Please design the threaded end piece that lets a tubular steel frame take M16 hardware. It is used in three ways:

- closing the lower end of a 60 mm square post with 9 mm outer corner radii, where a levelling foot with an M16 stud screws in from below on the post's axis;
- standing on the top face of a 60 mm wide frame tube, where an M16 screw comes down through a 30 mm press plate and a 2 mm shim and reaches 18 mm further;
- on the 2 mm sheet floor of a control cabinet, for one more foot.

The machine weighs about 1,000 kg. On an uneven floor it can rock onto two feet, so allow 5 kN on one piece. Frame and cabinet are mild steel, welded and painted. Thirteen go into each machine, 520 a year.

Everything it joins is welded mild steel, so the pad is S235 too: a 60 x 60 mm block with 9 mm corners that match the post, leaving an even edge for the weld all round.

It is 25 mm thick. That gives 1.6 diameters of M16 thread, more than a standard nut has, which makes up for the soft steel. It also takes the whole 18 mm of the plate screw without bottoming: the frame tube's wall closes the thread at 25 mm, which leaves 7 mm below the screw. In the post, the foot's stud can pass on into the hollow tube as the foot is adjusted.

Blocks are laser-cut from 25 mm plate, rounded corners included, welded in place, then drilled and tapped, so welding cannot pull the thread out of position. The thread is masked when the frame is powder-coated. At 5 kN the thread is lightly loaded.

CAD program (CadQuery, mm):

```python
"""Pad."""

import cadquery as cq

TUBE = 60
TUBE_R = 9
PAD = 25

thread = 16

pad = (
    cq.Workplane("XY")
    .rect(TUBE, TUBE)
    .extrude(PAD)
    .edges("|Z")
    .fillet(TUBE_R)
    .faces(">Z")
    .workplane(origin=(0, 0, PAD))
    .hole(thread)
)

result = pad
```
